In a robot's telescopic arm, an idler pulley turns on two ball bearings of 12 mm bore, centred 12 mm to each side of the belt's middle, and this part is the fixed axle that carries them in a fork. The fork's cheeks run from 17 to 28 mm each side of the middle with 12 mm reamed bores, one cheek has an M5 set screw 22 mm from the middle to hold the axle, and 3 mm is free beyond one cheek, 6 mm beyond the other. The belt loads it with up to 1.7 kN in work and 5.2 kN in a rare emergency stop; 300 are needed a year.

The set screw already holds the axle, so it needs neither head nor clip, and a clip with its groove would hardly fit in the 3 mm beside one cheek. So it is a plain pin, turned from 303 stainless bar, which cuts cleanly and needs no coating that would spoil the fit.

The diameter is 11.99 mm, which lets the pin slide by hand through both cheeks and the bearings. The length is 56 mm, flush with the cheeks, so each 11 mm bore is filled but for the pin's chamfer. Chamfers of 0.5 mm at both ends help it through the bearings.

Each bearing's load acts 10.5 mm from the cheek's middle. In work that gives 850 x 10.5 / 169 = 53 MPa. In an emergency stop it is 2,600 x 10.5 / 169 = 162 MPa, still below the steel's yield of about 240 MPa.

The model, in CadQuery:

```python
"""Pulley pin."""

import cadquery as cq

PIN_D = 12
FORK_W = 56
PIN_PLAY = 0.01

result = (
    cq.Workplane("XY")
    .circle((PIN_D - PIN_PLAY) / 2)
    .extrude(FORK_W / 2, both=True)
    .edges("%CIRCLE and (>Z or <Z)")
    .chamfer(0.5)
)
```
